The handles of a pair of pliers are each built from two parallel steel plates. This part joins the plates and keeps them apart.

- The plates are 1.9 mm thick, with 8.2 mm between their inner faces.
- Each plate has a 3.1 mm hole, countersunk at 90° to 4.2 mm on the outside.
- Nothing may stand proud of the outer faces: a grip slides over most of these joints.
- At the tightest place a turning ring leaves room for 6.5 mm diameter between the plates.
- Both plates bend together under the hand, so the joint mainly holds them square and at their distance.
- It is never taken apart. Use is indoors and dry.
- Seven per tool, 14,000 a year.

A permanent flush joint points to a shouldered rivet, upset at both ends. The body is 8.2 mm long and sets the distance by itself, without a separate sleeve. At 5.5 mm diameter it gives each plate a shoulder 1.2 mm wide and stays 0.5 mm clear of the ring.

The 3.1 mm tenons must spread cold to 4.2 mm, which is 35% at the rim. I therefore use soft cold-heading steel, C10C, headed or turned and then blackened. A hardened pin could split there.

The filled countersink is 0.55 mm deep, and 1.35 mm of straight tenon stays in the plate. Filling the cone takes about 1.65 mm³, so each tenon must start at least 0.22 mm proud of the plate. Both ends are alike, so the rivet can't be fitted the wrong way round.

CAD program (CadQuery, mm):

```python
"""Spacer rivet."""

import cadquery as cq

PLATE, GAP = 1.9, 8.2
INNER, OUTER = GAP / 2, GAP / 2 + PLATE
RIVET_D, RIVET_BODY, RIVET_SINK = 3.1, 5.5, 4.2


def turned(*profile):
    """A solid of revolution about z, from points (diameter, z)."""
    return (
        cq.Workplane("XZ")
        .polyline([(d / 2, z) for d, z in profile])
        .close()
        .revolve(360, (0, 0, 0), (0, 1, 0))
    )


def rivet_end(side, d, sink):
    """A tenon upset flush into its countersink, from the shoulder outward."""
    return [(d, side * INNER), (d, side * (OUTER - (sink - d) / 2)), (sink, side * OUTER), (0, side * OUTER)]


body = RIVET_BODY
d = RIVET_D
sink = RIVET_SINK

result = turned(*rivet_end(-1, d, sink)[::-1], (body, -INNER), (body, INNER), *rivet_end(1, d, sink))
```
